This cover closes the top of a folding camera drone and takes a plug-in sensor head; 30,000 are needed a year, for dry outdoor use. From the centreline, with y aft and z up from the ground, the chassis rim runs from y -107.5 to 65, 69 mm wide at y -51, 58 mm at the waist and 63.4 mm from y 49.5 aft, at z 68.5 ahead of y -50 and 71.3 behind; screws rise at (±24.2, -82) and (±22.6, -39.8) to seats at z 68.5, and at (±22.8, 54) to z 67. A satellite antenna board hangs with its top at z 78.5 on screws at (±14.5, -10) and (14.5, 26), the head's 27 x 34 mm base stands at y -38 on z 76.3 with one R6.5 corner at the right rear (x negative), side catches at z 86.6 and a 6.2 x 4.2 mm plug at y -26.5, a light strip round the nose rises to z 72 at y -88, shoulder plates reach z 72.6 at y -41, and a warm motor board lies beneath.

The antenna must see the sky through this cover, so metal is out. PC-ABS, injection moulded with 1.3 mm walls, passes the signal and takes knocks. Sunlight makes it brittle when bare, so the outside is painted, with no metal in the paint.

The head's well is moulded in one with the cover. Its walls are 1.1 mm thick and open upward at 1°, so the base enters freely and seats at the bottom. A window in each side wall holds a catch. The windows' edges lean 3.5°, where the mould's halves shut on each other.

Nine 3.8 mm posts take thread-forming screws from below, which leaves the outside free of heads. Two ribs on each side reach down inside the chassis wall and locate the long edges between screws.

Six slanted slots in each flank, 2.3 mm wide along y and 1.8 mm across, let the motor board's heat out. They need a slide on each side of the mould. Notches clear the light strip and the shoulder plates. The main inside corners have R0.6.

The part in FreeCAD (millimetres):

```python
"""Top cover."""

import math
import FreeCAD as App
import Part
from FreeCAD import Vector

WALL = 1.3
THIN = 1.1
DRAFT = 1.0
LEAST_DRAFT = 0.6
SHUT_OFF = 3.5  # the lean of a window's or a step's edge, where the mould's halves shut on each other
COVE = 0.6
SCREW_PILOT = 1.35
BOSS = 3.8
SIDES = (1, -1)
NOSE_Y, STEP_Y, TAIL_Y = -107.5, -50.6, 65
NOSE_PLAN = [(0, NOSE_Y), (11, -106.7), (20, -103.8), (26, -98), (29.8, -89), (32.6, -75), (34, -61), (34.5, STEP_Y)]
WAIST, FLARE, FLARE_Y = 29, 31.7, (42, 49.5)
NOSE_SEAM = 68.5
SEAM = 71.3
SEAM_STEP = [(STEP_Y + 0.55 - (SEAM - NOSE_SEAM) * math.tan(math.radians(SHUT_OFF)), NOSE_SEAM), (STEP_Y + 0.55, SEAM)]
CROWN = [(-110, 70.8, 12, 70.4, 13, 70.2), (-103, 75.8, 16.5, 75, 17.5, 74.7), (-92, 81.3, 21.5, 79.9, 23.3, 78.8), (-72, 86.6, 24, 84, 26.3, 82),
         (-52, 89.8, 24.8, 85.8, 27.1, 83.5), (-25, 90.8, 24.8, 86, 27.1, 83.8), (5, 89.2, 24.8, 85.3, 27.1, 83.2), (30, 86.6, 24.8, 84, 27.1, 82.1),
         (52, 84, 25, 82.3, 27.2, 80.7), (70, 81.4, 25, 80.2, 27.2, 79.2)]
EDGE_BEVEL = 1.4
STRIP = [(-112, 64.5), (-98, 64.5), (-93, 65.6), (-88, 72), (-92.5, 70.4), (-98, 69.3), (-104, 68.6), (-112, NOSE_SEAM)]  # the light strip's side view
VENT_Y, VENT_PITCH, VENT_WIDTH, VENT_SLANT, VENT_Z = (-14.8, 22.2), 4.2, 2.3, 4.2, (74.2, 79.7)
PANEL = [(-16.5, 80.3, 0.6), (-11.5, 73.5, 0.6), (37.5, 73.5, 1.5), (34, 80, 1.5)]
NOSE_SCREWS = [(s * 24.2, -82) for s in SIDES]
WELL_SCREWS = [(s * 22.6, -39.8) for s in SIDES]
TAIL_SCREWS, TAIL_POST_Z = [(s * 22.8, 54) for s in SIDES], 67
COVER_TABS = (-22, 11)
SLOT, PLATE, PAD_X = 12.8, 2.6, -13.1
ARMS = {"front": dict(hinge=(42.3, -41, 57.2))}
HEAD_Y = -38
SOCKET = (13.5, 17)
SOCKET_FLOOR = 76.3
SOCKET_CATCH = 86.6
SOCKET_KEY = 6.5
CATCH_HALF = 3.8  # of the windows that the barbs catch in
BASE_GATE_Y = HEAD_Y + 3
HEAD_PLUG_Y = -26.5
THIN_BOARD = 1.0
GPS_Z = 77.5
GPS_SCREWS = [(14.5, -10), (-14.5, -10), (14.5, 26)]


def spot(u, v, w, along="z"):
    """A point of a sketch across an axis: (x, y) across z, (y, z) across x, (x, z) across y."""
    return Vector(*{"z": (u, v, w), "x": (w, u, v), "y": (u, w, v)}[along])


def rect(u0, u1, v0, v1, r=0):
    return [(u0, v0, r), (u1, v0, r), (u1, v1, r), (u0, v1, r)]


def centred(width, height, r=0, u=0, v=0):
    return rect(u - width / 2, u + width / 2, v - height / 2, v + height / 2, r)


def both(half):
    """A whole outline from its +u half."""
    return [*half, *((-p[0], *p[1:]) for p in reversed(half) if p[0])]


def inset(points, by):
    """The outline (u, v, corner radius) with each side moved inward."""
    flat = [Vector(p[0], p[1], 0) for p in points]
    hand = math.copysign(1, sum(a.cross(b).z for a, b in zip(flat, flat[1:] + flat[:1])))
    out = []
    for k, p in enumerate(points):
        a, b = (flat[k] - flat[k - 1]).normalize(), (flat[(k + 1) % len(flat)] - flat[k]).normalize()
        moved = flat[k] + Vector(-a.y - b.y, a.x + b.x, 0) * (hand * by / (1 + a.dot(b)))
        r = p[2] if len(p) > 2 else 0
        out.append((moved.x, moved.y, r and max(r - by * math.copysign(1, hand * a.cross(b).z), 0.15)))
    return out


def outline(points, w, along="z"):
    """A closed wire with rounded corners."""
    at, corners = [spot(p[0], p[1], w, along) for p in points], []
    for k, p in enumerate(points):
        r = p[2] if len(p) > 2 else 0
        if not r:
            corners.append([at[k]])
            continue
        a, b = (at[k - 1] - at[k]).normalize(), (at[(k + 1) % len(at)] - at[k]).normalize()
        half = a.getAngle(b) / 2
        corners.append([at[k] + a * (r / math.tan(half)), at[k] + (a + b).normalize() * (r / math.sin(half) - r), at[k] + b * (r / math.tan(half))])
    edges = []
    for corner, following in zip(corners, corners[1:] + corners[:1]):
        if len(corner) > 1:
            edges.append(Part.Arc(*corner).toShape())
        edges.append(Part.makeLine(corner[-1], following[0]))
    return Part.Wire(edges)


def taper(w0, w1, draft):
    return abs(w1 - w0) * math.tan(math.radians(draft))


def prism(points, w0, w1, draft=0, along="z"):
    """The outline at w0, extruded to w1; with draft it narrows on its way."""
    if not draft:
        return Part.Face(outline(points, w0, along)).extrude(spot(0, 0, w1 - w0, along))
    return Part.makeLoft([outline(points, w0, along), outline(inset(points, taper(w0, w1, draft)), w1, along)], True, True)


def peg(x, y, d, z0, z1, draft=0):
    """A round boss or core pin of diameter d at z0."""
    if draft:
        return Part.makeCone(d / 2, d / 2 - taper(z0, z1, draft), z1 - z0, Vector(x, y, z0))
    return Part.makeCylinder(d / 2, z1 - z0, Vector(x, y, z0))


def coved(form, z, radius=COVE):
    """A pocket or a block, with the edges round its floor at z rounded."""
    return form.makeFillet(radius, [edge for edge in form.Edges if abs(edge.CenterOfMass.z - z) < 0.01])


def middle(edge):
    return edge.valueAt(edge.getParameterByLength(edge.Length / 2))


def creases(form, inward=False):
    """The edges at which two faces meet sharply: the outside corners, or the inside ones."""
    found = []
    for edge in form.Edges:
        faces = form.ancestorsOfType(edge, Part.Face)
        if edge.Degenerated or len(faces) != 2:
            continue
        point = middle(edge)
        normal, other = [face.normalAt(*face.Surface.parameter(point)) for face in faces]
        # a step square to the corner's bisector enters the material only at an inside corner
        if math.degrees(normal.getAngle(other)) > 45 and form.isInside(point + (normal - other) * 0.01, 1e-6, False) == inward:
            found.append(edge)
    return found


def paired(*shapes):
    """The shapes and their mirror images on the other side."""
    return [s for shape in shapes for s in (shape, shape.mirror(Vector(0, 0, 0), Vector(1, 0, 0)))]


def between(rows, x):
    """The row at x, on curves that pass through the rows and never overshoot them."""
    rates = [[(v - u) / (b[0] - a[0]) for u, v in zip(a, b)] for a, b in zip(rows, rows[1:])]
    slopes = [rates[0], *([2 * p * q / (p + q) if p * q > 0 else 0 for p, q in zip(a, b)] for a, b in zip(rates, rates[1:])), rates[-1]]
    k = min(max(sum(r[0] <= x for r in rows) - 1, 0), len(rows) - 2)
    h = rows[k + 1][0] - rows[k][0]
    t = (x - rows[k][0]) / h
    return [(1 + 2 * t) * (1 - t) ** 2 * a + t * (1 - t) ** 2 * h * p + t * t * (3 - 2 * t) * b + t * t * (t - 1) * h * q for a, b, p, q in zip(rows[k], rows[k + 1], slopes[k], slopes[k + 1])]


def evenly(rows, count):
    """Rows at even steps, for a loft without bulges."""
    return [between(rows, rows[0][0] + (rows[-1][0] - rows[0][0]) * k / (count - 1)) for k in range(count)]


def strung(points, *runs):
    """A closed wire through points: a spline over each run (first, last), lines elsewhere."""
    edges, k, ends = [], 0, dict(runs)
    while k < len(points):
        last = ends.get(k, k + 1)
        if k in ends:
            curve = Part.BSplineCurve()
            curve.interpolate(points[k:last + 1])
            edges.append(curve.toShape())
        else:
            edges.append(Part.makeLine(points[k], points[last % len(points)]))
        k = last
    return Part.Wire(edges)


def crown(wall=0.0):
    """All that lies under the cover's top: the arched middle panel, its two bevelled ridges and the shoulders."""
    sections = []
    for y, top, ridge_x, ridge_z, valley_x, valley_z in evenly(CROWN, 19):
        drop = wall * math.hypot(1, (between(CROWN, y + 0.5)[1] - between(CROWN, y - 0.5)[1]))
        half = [(ridge_x - wall * 0.3, ridge_z - drop), (valley_x - wall * 0.45, valley_z - drop), (40, valley_z - drop - 0.4), (40, 55)]
        points = [Vector(x, y, z) for x, z in both(half)]
        arch = Part.Arc(points[-1], Vector(0, y, top - drop), points[0]).toShape()
        sections.append(Part.Wire([arch, *(Part.makeLine(a, b) for a, b in zip(points, points[1:]))]))
    return Part.makeLoft(sections, True, False, False, 8)


def cover_form(wall=0.0):
    """The top cover as a solid, or with a wall the room inside it."""
    side = [(WAIST, STEP_Y + 0.3), (WAIST, -20), (WAIST, 12), (WAIST, FLARE_Y[0]), (FLARE, FLARE_Y[1]), (FLARE, TAIL_Y - 4.5), (FLARE - 3.5, TAIL_Y)]
    right = [*NOSE_PLAN, *side]
    plan = [*((-x, y) for x, y in reversed(NOSE_PLAN[1:])), *right, *((-x, y) for x, y in reversed(side))]
    nose, count = 2 * len(NOSE_PLAN) - 2, len(plan)
    rim = [between(CROWN, y)[5] - EDGE_BEVEL - wall * 0.4 for x, y in plan]

    def ring(by, heights):
        points = [Vector(x, y, z) for (x, y, _), z in zip(inset(plan, by + wall), heights)]
        return strung(points, (0, nose), (nose + 1, nose + 4), (count - 4, count - 1))

    rings = [ring(-0.15, [60] * count), ring(0.25, rim), ring(3, [z + 4.4 for z in rim]), ring(3.2, [100] * count)]
    return Part.makeLoft(rings, True, True).common(crown(wall)).Solids[0]


def under_seam():
    return prism([(-120, 40), (-120, NOSE_SEAM), *SEAM_STEP, (80, SEAM), (80, 40)], -60, 60, 0, "x")


def strip_notch():
    return prism(STRIP, -40, 40, 0, "x")


def vent_slots():
    low, high = VENT_Z
    slot = lambda y: [(y - VENT_WIDTH / 2, high, 0.5), (y + VENT_SLANT - VENT_WIDTH / 2, low, 0.9), (y + VENT_SLANT + VENT_WIDTH / 2, low, 0.5), (y + VENT_WIDTH / 2, high, 0.9)]
    return paired(*(prism(slot(y + k * VENT_PITCH), WAIST - 2.5, WAIST + 1, 0, "x") for y in VENT_Y for k in range(3)))


def socket_form(wall=0.0, top=100):
    """The well that the laser head plugs into."""
    plan = centred(2 * (SOCKET[0] + wall), 2 * (SOCKET[1] + wall), 2.5 + wall, 0, HEAD_Y)
    return prism([*plan[:3], (*plan[3][:2], SOCKET_KEY + wall)], SOCKET_FLOOR - wall, top, -DRAFT)


def catch_windows():
    wall = SOCKET[0] + taper(SOCKET_FLOOR, SOCKET_CATCH, DRAFT)
    return paired(prism(rect(wall - 0.05, wall + 2.5, HEAD_Y - CATCH_HALF, HEAD_Y + CATCH_HALF), SOCKET_CATCH, SOCKET_FLOOR - 2, -SHUT_OFF))


def shoulder_notches():
    x, y, z = ARMS["front"]["hinge"]
    x, low, high = x + PAD_X - 1, z + SLOT - PLATE, z + SLOT + PLATE + 0.4
    lean = taper(low, high, SHUT_OFF)
    notch = [(y - 8.5 - lean, low), (y + 8.5 + lean, low), (y + 8.5, high), (y - 8.5, high)]
    return [prism(notch, s * x - 3, s * x + 3, 0, "x") for s in SIDES]


def make_top_cover():
    posts = [*((x, y, NOSE_SEAM) for x, y in NOSE_SCREWS + WELL_SCREWS), *((x, y, TAIL_POST_Z) for x, y in TAIL_SCREWS), *((x, y, GPS_Z + THIN_BOARD) for x, y in GPS_SCREWS)]
    under_skin = crown(WALL / 2)
    cover = cover_form().cut(under_seam())
    room = cover_form(WALL)
    cover = cover.cut(room.makeFillet(COVE, [edge for edge in creases(room) if middle(edge).z > SEAM - 5]))

    well = coved(socket_form(THIN), SOCKET_FLOOR - THIN, COVE + THIN)
    cover = cover.fuse(well.common(under_skin)).removeSplitter()
    reach = math.hypot(*SOCKET) + THIN
    cover = cover.makeFillet(COVE, [edge for edge in creases(cover, inward=True) if math.hypot(middle(edge).x, middle(edge).y - HEAD_Y) < reach])

    cover = cover.fuse([peg(x, y, BOSS, z, 95, -LEAST_DRAFT).common(under_skin) for x, y, z in posts]).removeSplitter()
    rib = [(WAIST - 2.7, SEAM - 1.2), (WAIST - WALL - 0.15, SEAM - 1.2), (WAIST - WALL - 0.1, SEAM + 0.1), (WAIST - 0.7, SEAM + 0.1), (WAIST - 0.9, 90), (WAIST - 3, 90)]
    within = cover_form(WALL / 2)
    tabs = [prism(rib, y - 1, y + 1, 0, "y").common(prism(centred(80, 1, 0, 0, y), SEAM - 1.3, 90, -LEAST_DRAFT)).common(within) for y in COVER_TABS]
    cover = cover.fuse(paired(*tabs)).removeSplitter()  # they locate it in the chassis

    cover = cover.cut([peg(x, y, SCREW_PILOT, z, z + 5.4 + (z == TAIL_POST_Z)) for x, y, z in posts])
    cover = cover.cut([coved(socket_form(), SOCKET_FLOOR), *catch_windows(), prism(centred(7.4, 5.4, 0.5, 0, HEAD_PLUG_Y), SOCKET_FLOOR - 2, SOCKET_FLOOR + 1)])
    cover = cover.cut(peg(0, BASE_GATE_Y, 4, SOCKET_FLOOR - 2, SOCKET_FLOOR + 1))  # room for the stub of the head base's gate
    cover = cover.cut(strip_notch())
    for notch in shoulder_notches():
        cover = cover.cut(notch)
    cover = cover.cut(paired(prism(PANEL, WAIST - 0.35, WAIST + 1, 0, "x")))
    cover = cover.cut(vent_slots())
    return cover.removeSplitter()


result = make_top_cover()
Part.show(result)
```
